Inside a robot's chest, four equal pillars hold a motor plate above a waist plate. Please design the pillar.

The plates' facing surfaces are 232.9 mm apart and must be parallel. Both plates are 9.53 mm thick and have 9 mm holes at the corners of a 96 mm square. The nearest plate edge is 12 mm from a hole's centre. Cables and air tubes pass between the pillars, and some are tied to them.

The worst load comes when both arm drives start together at 40 N m each. That twists the motor plate with 80 N m about the middle of the square, or about 300 N sideways per pillar, with both ends held square. A person leaning on an arm adds about 400 N along it. Twelve are needed a year.

Sideways load decides the diameter. With both ends held square, 300 N over 232.9 mm gives 300 × 116 = 35 N m at each end. A 16 mm round bar of S235 with an 8 mm threaded hole has a section modulus of 377 mm³, so the stress is 93 MPa against a yield of 235.

Bright bar already has its diameter, so the lathe only faces it to 232.9 mm, chamfers it 0.5 mm and taps both ends M8, 16 mm deep. Facing matters most, because the four lengths set the plates parallel.

The flat ends seat on the plates around the 9 mm holes. An M8 screw clamping at about 16 kN keeps that ring closed up to about 40 N m, just above the load. The round surface is also safe for cables tied against it.

The model, in FreeCAD:

```python
"""Spine rod."""

import FreeCAD as App
import Part
from FreeCAD import Vector

Z = Vector(0, 0, 1)
PITCH = {3: 0.5, 4: 0.7, 5: 0.8, 6: 1, 8: 1.25, 10: 1.5}
DECK_T = 9.53
LEAD_IN = 0.5

WAIST_Z = 760
DECK_TOP = 1012
DECK_Z = DECK_TOP - DECK_T
ROD_D = 16
ROD_L = DECK_Z - WAIST_Z - DECK_T


def tapped(at, d, depth, way):
    """A blind hole from at along way. It ends in the drill's point."""
    pitch = PITCH[d]
    r = round(d - pitch + 0.001, 1) / 2
    drill_depth = depth + 3 * pitch
    return [
        Part.makeCylinder(d / 2, depth, at, way),
        Part.makeCylinder(r, drill_depth, at, way),
        Part.makeCone(r, 0, 0.6 * r, at + way * drill_depth, way),
    ]


ROD_HOLES = [tapped(Vector(0, 0, z), 8, 16, way) for z, way in ((ROD_L, -Z), (0, Z))]
ROD_LINE = [(0, 0), (ROD_D / 2 - LEAD_IN, 0), (ROD_D / 2, LEAD_IN), (ROD_D / 2, ROD_L - LEAD_IN), (ROD_D / 2 - LEAD_IN, ROD_L), (0, ROD_L)]

profile = Part.makePolygon([Vector(x, 0, z) for x, z in ROD_LINE + ROD_LINE[:1]])
piece = Part.Face(profile).revolve(Vector(0, 0, 0), Z, 360)
for hole in ROD_HOLES:
    for tool in hole:
        piece = piece.cut(tool)

result = piece.removeSplitter()
Part.show(result)
```
